This is the right-hand wall of a sloped bench console of under 30 kg, used indoors. Measure y back from the front and z up from the bench.

The folded deck covers the wall's edge. Its inner face rises from z 131 at y 1.5 to z 305 at y 480, then runs level to y 500.5. Its own flanges turn in 22 mm along the bottom front and the top rear.

The floor panel lies under the wall at z 11.5, with M4 screws at y 40, 260 and 480. The rear panel lies at y 502, with M4 screws at z 35, 150 and 265. All six are 14 mm inside the wall's outer face.

Two lifting handles take up to 75 N each, double when jerked. Their M5 screws are at z 132, y 28, 68, 188, 228, 274, 314, 434 and 474, and a backing plate inside, behind each handle, holds the nuts.

A 22 mm stop button sits at y 85, z 62, and a keyed start button at y 165, z 62. We need one a year.

The wall has to close the console's end and also hold two panels, so I fold it from 1.5 mm DC01 with a flange along the bottom and another up the rear. Both are 25 mm deep, which puts the screws, 14 mm in, on flat metal beyond the bend. Their holes are 5.4 mm, for M4 clinch nuts.

The outline follows the deck's inner face, so the wall sits inside the fold and the corner can be seam welded. The flanges stop 2 mm short of the deck's flanges and of each other's bends. Small reliefs at the ends of the bends keep the sheet from tearing.

The handle holes are plain 5.5 mm clearance, because the backing plates carry the nuts and spread the lifting load.

Both button holes are 22.3 mm. Only the start button's has a 3.2 mm notch, which stops that button from turning.

CAD program (build123d, mm):

```python
"""Right side."""

import math
from functools import cache
from build123d import *

CLEAR = {2: 2.4, 2.5: 2.9, 3: 3.4, 4: 4.5, 5: 5.5}
CLINCH = {4: (5.4, 7.9), 5: (6.4, 8.7)}  # clinch nuts: shank, body
WIDTH, DEPTH, FRONT_Z, SLOPE, SLOPE_RUN = 685, 502, 132, 20, 480
SHEET, BEND_R = 1.5, 2
FOOT_H = 10
SILL_Z = FOOT_H + SHEET
RISE = math.tan(math.radians(SLOPE))
TOP_Z = FRONT_Z + SLOPE_RUN * RISE
RETURN, SIDE_FLANGE, RELIEF = 22, 25, 2  # flanges that carry the panels
PANEL_SCREW_X = WIDTH / 2 - 14
FOOT_YS, BOTTOM_SCREW_Y, REAR_SCREW_ZS = (40, 480), 260, (35, 150, 265)
STOP_AT, START_AT = (85, 62), (165, 62)  # y and z on the right side, at the hand of whoever stands in front
BUTTON_HOLE, BUTTON_NOTCH = 22.3, (3.2, 13)  # IEC 60947-5-1, size 22
HANDLE_SPAN = 160
HANDLE_Z = 132
HANDLE_YS = (128, 374)  # two a side, with the console's weight between them
HANDLE_SCREW = 20
FLIP = Rot(180, 0, 0)


def to_front(x, y, z):
    """A place whose z points to the front and whose y points up."""
    return Location((x, y, z), (90, 0, 0))


def to_rear(x, y, z):
    return Location((x, y, z), (-90, 0, 0))


def shifted(points, x, y=0):
    return [(px + x, py + y) for px, py in points]


SIDE_SCREW_YS = (*FOOT_YS, BOTTOM_SCREW_Y)
HANDLE_LEGS = [(s * HANDLE_SPAN / 2, 0) for s in (-1, 1)]
HANDLE_SCREWS = [(x + s * HANDLE_SCREW, 0) for x, _ in HANDLE_LEGS for s in (-1, 1)]


def deck_line(inset):
    """Corners (y, z) of the deck's section, inset from its outside."""
    front = FRONT_Z - inset / math.cos(math.radians(SLOPE)) + inset * RISE
    knee = SLOPE_RUN + inset * math.tan(math.radians(SLOPE / 2))
    return [(RETURN, SILL_Z + inset), (inset, SILL_Z + inset), (inset, front), (knee, TOP_Z - inset), (DEPTH - inset, TOP_Z - inset), (DEPTH - inset, TOP_Z - RETURN)]


BEND_OUT = BEND_R + SHEET
SILL_SPAN = (RETURN + RELIEF, DEPTH - BEND_OUT - RELIEF)  # y of the side's lower flange
JAMB_SPAN = (SILL_Z + BEND_OUT + RELIEF, TOP_Z - RETURN - RELIEF)  # z of its rear flange


@cache
def side_face(buttons):
    """The flat part of a side, (y, z), up to the start of its two bends."""
    line = deck_line(SHEET)
    sill, jamb = SILL_Z + BEND_OUT, DEPTH - BEND_OUT
    reliefs = [
        (jamb - RELIEF, line[5][1]), (jamb - RELIEF, JAMB_SPAN[1]), (jamb, JAMB_SPAN[1]),
        (jamb, JAMB_SPAN[0]), (SILL_SPAN[1], JAMB_SPAN[0]), (SILL_SPAN[1], sill),
        (SILL_SPAN[0], sill), (SILL_SPAN[0], sill + RELIEF), (RETURN, sill + RELIEF),
    ]
    with BuildSketch() as face:
        with BuildLine():
            FilletPolyline(*line, radius=BEND_R)
            Polyline(line[5], *reliefs, line[0])
        make_face()
        with Locations(*[spot for y in HANDLE_YS for spot in shifted(HANDLE_SCREWS, y, HANDLE_Z)]):
            Circle(CLEAR[5] / 2, mode=Mode.SUBTRACT)
        if buttons:
            with Locations(STOP_AT, START_AT):
                Circle(BUTTON_HOLE / 2, mode=Mode.SUBTRACT)
            with Locations(START_AT):
                Rectangle(*BUTTON_NOTCH, align=(Align.CENTER, Align.MIN), mode=Mode.SUBTRACT)
    return face.sketch


buttons = True

with BuildSketch() as flange:  # bend and flange, seen from the end
    with Locations((-BEND_OUT, BEND_OUT)):
        Circle(BEND_OUT)
        Circle(BEND_R, mode=Mode.SUBTRACT)
        Rectangle(BEND_OUT, BEND_OUT, align=(Align.MIN, Align.MAX), mode=Mode.INTERSECT)
    with Locations((-BEND_OUT, 0)):
        Rectangle(SIDE_FLANGE - BEND_OUT, SHEET, align=(Align.MAX, Align.MIN))
inward = PANEL_SCREW_X - WIDTH / 2
with BuildPart() as side:
    extrude(Plane.YZ * side_face(buttons), amount=SHEET, dir=(-1, 0, 0))
    extrude(to_front(0, SILL_SPAN[0], SILL_Z) * flange.sketch, amount=SILL_SPAN[1] - SILL_SPAN[0], dir=(0, 1, 0))
    extrude(Pos(0, DEPTH, JAMB_SPAN[0]) * FLIP * flange.sketch, amount=JAMB_SPAN[1] - JAMB_SPAN[0], dir=(0, 0, 1))
    with Locations(*[Pos(inward, y, SILL_Z + SHEET) for y in SIDE_SCREW_YS], *[to_rear(inward, DEPTH, z) for z in REAR_SCREW_ZS]):
        Hole(CLINCH[4][0] / 2, SHEET)

result = side.part
```
